This piece joins a vacuum gripper to a robot's tool face to ISO 9409-1-125-6-M10: a pilot recess of 80 mm, 8 mm deep, six M10 threads on a 125 mm circle at 30°, 90° and so on, and a 10 mm dowel on the same circle at 0°. The gripper hangs from four hexagonal posts, 24 mm across flats, with M10 threads in their ends, on the same circle at 60°, 120°, 240° and 300°. A grease plug in the middle of the tool face has to stay within reach of a key while the gripper is on. The wrist can put 2,400 N m on the joint at its peak; 1,000 are needed a year.

A round plate does it, turned from 6061-T6 to the tool face's 160 mm and 20 mm thick. A spigot of 79.96 mm stands up 6 mm into the pilot recess and centres it. The dowel's hole, reamed to 10.1 mm, sets the angle.

Posts and tool screws share one circle but alternate, 32 mm apart, so a post's corners stay about 10 mm clear of the nearest screw head. The six tool screws go in from below. The four post screws go in from above before the plate is fitted, with their heads sunk 11 mm, below the face that meets the robot.

That leaves 9 mm under each head. With the posts 31 mm from the weaker axis, 2,400 N m pulls one with 19 kN, which shears the metal under a 16 mm head at 42 MPa.

A 20 mm hole through the middle lets the key reach the grease plug. The plate is tumbled and anodised black.

The part in CadQuery (millimetres):

```python
"""Gripper adapter."""

import math
import cadquery as cq

SLIP = 0.04
CLEAR = {3: 3.4, 4: 4.5, 5: 5.5, 6: 6.6, 8: 9, 10: 11, 12: 13.5, 16: 17.5, 20: 22}
HEADS = {3: 5.5, 4: 7, 5: 8.5, 6: 10, 8: 13, 10: 16, 12: 18, 16: 24, 20: 30}  # ISO 4762


def polar(r, angle):
    return r * math.cos(math.radians(angle)), r * math.sin(math.radians(angle))


def ring(circle, count):
    """Evenly spaced spots on a bolt circle; they straddle the x axis."""
    return [polar(circle / 2, 180 / count + 360 * k / count) for k in range(count)]


TOOL_D, TOOL_PILOT, TOOL_CIRCLE, TOOL_PIN = 160, 80, 125, 10  # ISO 9409-1-125-6-M10
TOOL_SPOTS = ring(TOOL_CIRCLE, 6)
ADAPTER_T = 20
POST_SPOTS = [polar(TOOL_CIRCLE / 2, a) for a in (60, 120, 240, 300)]
PLUG_WAY = 20  # way to the grease plug

ADAPTER_OUT = [
    (TOOL_D / 2 - 1, -ADAPTER_T),
    (TOOL_D / 2, 1 - ADAPTER_T),
    (TOOL_D / 2, 0),
    ((TOOL_PILOT - SLIP) / 2, 0),
    ((TOOL_PILOT - SLIP) / 2, 5),
    (TOOL_PILOT / 2 - 1, 6),
]

piece = (
    cq.Workplane("XZ")
    .polyline(ADAPTER_OUT + [(PLUG_WAY / 2, 6), (PLUG_WAY / 2, -ADAPTER_T)])
    .close()
    .revolve(360, (0, 0), (0, 1))
)

# post screws
piece = (
    piece.copyWorkplane(cq.Workplane("XY"))
    .pushPoints(POST_SPOTS)
    .cboreHole(CLEAR[10], HEADS[10] + 2, 11)
)

# tool screws
piece = (
    piece.copyWorkplane(cq.Workplane("XY"))
    .pushPoints(TOOL_SPOTS)
    .hole(CLEAR[10])
)

# pin hole
piece = (
    piece.copyWorkplane(cq.Workplane("XY"))
    .pushPoints([(TOOL_CIRCLE / 2, 0)])
    .hole(TOOL_PIN + 0.1)
)

result = piece
```
